Behind the frame of a spreading drone sits a plastic box with a radio and a rear-looking radar. Design the mounting that carries both units and holds the box.

Datum: the middle of the frame's rear member, on its flat rear face; x across, to the right as seen from the drone's nose, y up.
- The member is a carbon box tube, 60 mm high with a 2 mm wall, closed to any tool inside.
- The radio weighs 95 g and is taped on over 56 x 70 mm, centred at x = -88, y = 18. Its 3.5 mm cable comes out of the member behind it, near y = 6.
- The radar weighs 18 g and is taped on over 34 x 34 mm, centred at x = 0, y = 39.
- The box fits over the mounting. Its inside reaches x = ±119.5 and y = -43.5 to 77.5 at the rim.
- Three M3 screws, at x = -100, 0 and 100, y = -35, hold the box to the mounting. They come from behind and reach 3 mm past its floor. Two more go through ears on the box's sides, at x = ±127.5, y = -22, into the member itself.
- 200 a year.

Everything here is light and flat, so a plate will do: 3 mm aluminium 5052-H32, cut by laser. It measures 238.4 x 118.7 mm, 0.3 mm inside the box at the sides and bottom, and so also places the box as it goes on.

The member can't be reached from inside, so the plate is fixed with three blind rivets, of stainless steel because aluminium ones would corrode in the carbon. Their 4.9 mm holes are at x = -40 and 40, y = -14, and at x = 95, y = 14, all clear of the taped units. Carbon corrodes bare aluminium once damp and fertiliser dust get between them. So the plate's whole face toward the member is covered with 0.1 mm polyester tape, cut open at the holes, before it is riveted on. The rivets touch both carbon and aluminium, so they go in with sealant, which keeps the damp out of their holes. They grip 5.1 mm: the plate, the tape and the member's wall.

The three box screws that go into the plate sit at y = -35, below the member, where their tips can't meet the carbon. The 3 mm plate gives an M3 thread six turns, enough for a plastic cover, so the holes are tapped directly. A 14 mm hole at x = -88, y = 6 lets the radio's cable through with its plug. The corners are rounded by 3 mm to follow the box.

The part in FreeCAD (millimetres):

```python
"""Rear plate. Seen from the nose: x across, y up. The face at z = 3 is covered with polyester tape and lies on the member; the one at z = 0 carries the units."""

import FreeCAD as App
import Part
from FreeCAD import Vector

PLATE_T = 3
RIVET_HOLE = 4.9
SHELL = 2.5
BOX_HALF = 122
BOX_Z = (-46, 80)
BOX_SCREWS = (-100, 0, 100)
BOX_SCREW_Z = -35
BOX_RIVETS, RADIO_X = [(-40, -14), (40, -14), (95, 14)], -88

BOX_PLATE_THREADS = [Part.makeCylinder(3 / 2, PLATE_T, Vector(x, BOX_SCREW_Z, 0)) for x in BOX_SCREWS]

half, (bottom, top) = BOX_HALF - SHELL - 0.3, BOX_Z
low, high = bottom + SHELL + 0.3, top - SHELL - 2
plate = Part.makeBox(2 * half, high - low, PLATE_T, Vector(-half, low, 0))
plate = plate.makeFillet(3, [e for e in plate.Edges if e.BoundBox.ZLength > PLATE_T / 2])

holes = [Part.makeCylinder(RIVET_HOLE / 2, PLATE_T, Vector(x, y, 0)) for x, y in BOX_RIVETS]
holes.append(Part.makeCylinder(7, PLATE_T, Vector(RADIO_X, 6, 0)))
plate = plate.cut(holes + BOX_PLATE_THREADS)

result = plate
Part.show(result)
```
